Above the motor of a linear axis sits a small box where its leads meet the customer's plugs. You are designing the walls only; floor and lid are sheet metal, each held by four M4 screws on a 53 × 63 mm rectangle.

Inside, a 38 × 46 mm circuit board stands on the floor, its tallest plug reaching 27 mm up. Sockets in the lid hang 6 mm down, and their leads need room to bend between. Three cable glands, M16 × 1.5 with 19 mm nuts, enter through the walls: two side by side through the face toward the carriage, 26.6 mm apart, and one through the wall on the belt side. Plugs may be pushed or pulled with 150 N at the lid. The box must be metal, for earthing. Dry rooms, 200 a year.

Walls with the same section from floor to lid suit an extrusion, sawn to length, in 6063. It needs no welds or corner joints, and the screw bosses come with the section.

The outside is 60 × 70 mm with 2.8 mm walls. Each corner thickens into a boss on the 53 × 63 mm rectangle, tapped M4 for 12.5 mm from both ends, so the 150 N passes straight from lid to floor.

At 49.5 mm high, there are about 16 mm between the board's tallest plug and the sockets for the leads to bend.

The gland holes are 16.25 mm, 24.5 mm above the floor. The two 60 mm walls carry shallow ribs, so the gland there gets a milled flat, 24 mm square and 0.8 mm deep, to seat on.

CAD program (build123d, mm):

```python
"""Connector box."""

from build123d import *

PITCH = {2: 0.4, 2.5: 0.45, 3: 0.5, 4: 0.7, 5: 0.8, 6: 1}
BOX_L, BOX_W, BOX_H, BOX_WALL, BOX_R = 60, 70, 49.5, 2.8, 3.5
BOX_Z = 121.5
BOX_SCREWS = [(i * (BOX_L / 2 - BOX_R), j * (BOX_W / 2 - BOX_R)) for i in (-1, 1) for j in (-1, 1)]
BOX_THREAD, RIB_PITCH, RIB_COUNT, RIB_GAP, RIB_DEPTH, SCORE_Y = 12.5, 4, 12, 2.2, 0.8, 15
GLAND_Z = 146
GLAND_YS = (-13.3, 13.3)
GLAND_HOLE = 16.25
GLAND_FLAT = 24
GLAND_FLAT_R = 3.5
FROM_X = (0, -90, 0)
TO_Y = (-90, 0, 0)


def both_sides(half):
    """The corners of a symmetric outline from those of its right half."""
    return half + [(-u, *rest) for u, *rest in reversed(half)]


def outline(corners):
    """A polygon from corners (u, v) or (u, v, radius)."""
    with BuildSketch() as sketch:
        with BuildLine():
            Polyline(*[c[:2] for c in corners], close=True)
        make_face()
        for radius in sorted({c[2] for c in corners if len(c) > 2}):
            spots = [Vector(c[:2]) for c in corners if c[2:] == (radius,)]
            fillet([v for v in sketch.vertices() if any((Vector(v) - s).length < 1e-4 for s in spots)], radius)
    return sketch.sketch


def box_outline():
    with BuildSketch() as sketch:
        RectangleRounded(BOX_L, BOX_W, BOX_R)
    return sketch.sketch


def box_section():
    ribs = [(k - (RIB_COUNT - 1) / 2) * RIB_PITCH for k in range(RIB_COUNT)]
    wall_x, wall_y, boss_x, boss_y = BOX_L / 2 - BOX_WALL, BOX_W / 2 - BOX_WALL, BOX_L / 2 - 2 * BOX_R, BOX_W / 2 - 2 * BOX_R
    corner = [(wall_x, boss_y, 0.8), (boss_x, boss_y, 3), (boss_x, wall_y, 0.8)]
    with BuildSketch() as section:
        add(box_outline())
        add(outline(both_sides([(x, -y, r) for x, y, r in reversed(corner)] + corner)), mode=Mode.SUBTRACT)
        with Locations(*BOX_SCREWS):
            Circle((4 - PITCH[4]) / 2, mode=Mode.SUBTRACT)
        with Locations(*[(x, BOX_W / 2) for x in ribs], *[(x, -BOX_W / 2) for x in ribs[:4] + ribs[-4:]]):
            RectangleRounded(RIB_GAP, 2 * RIB_DEPTH, 0.5, mode=Mode.SUBTRACT)
        with GridLocations(BOX_L, 2 * SCORE_Y, 2, 2):
            RegularPolygon(0.3, 4, mode=Mode.SUBTRACT)
    return section.sketch


height = GLAND_Z - BOX_Z
with BuildPart() as box:
    extrude(box_section(), BOX_H)
    with Locations((0, 0, 0), (0, 0, BOX_H)), Locations(*BOX_SCREWS):
        Hole(4 / 2, BOX_THREAD)
    with BuildSketch(Plane.XZ.offset(-BOX_W / 2)):
        with Locations((0, height)):
            RectangleRounded(GLAND_FLAT, GLAND_FLAT, GLAND_FLAT_R)  # seat of the third gland
    extrude(amount=RIB_DEPTH, mode=Mode.SUBTRACT)
    with Locations(*[Location((-BOX_L / 2, y, height), FROM_X) for y in GLAND_YS], Location((0, BOX_W / 2, height), TO_Y)):
        Hole(GLAND_HOLE / 2, BOX_WALL + 1)

result = box.part
```
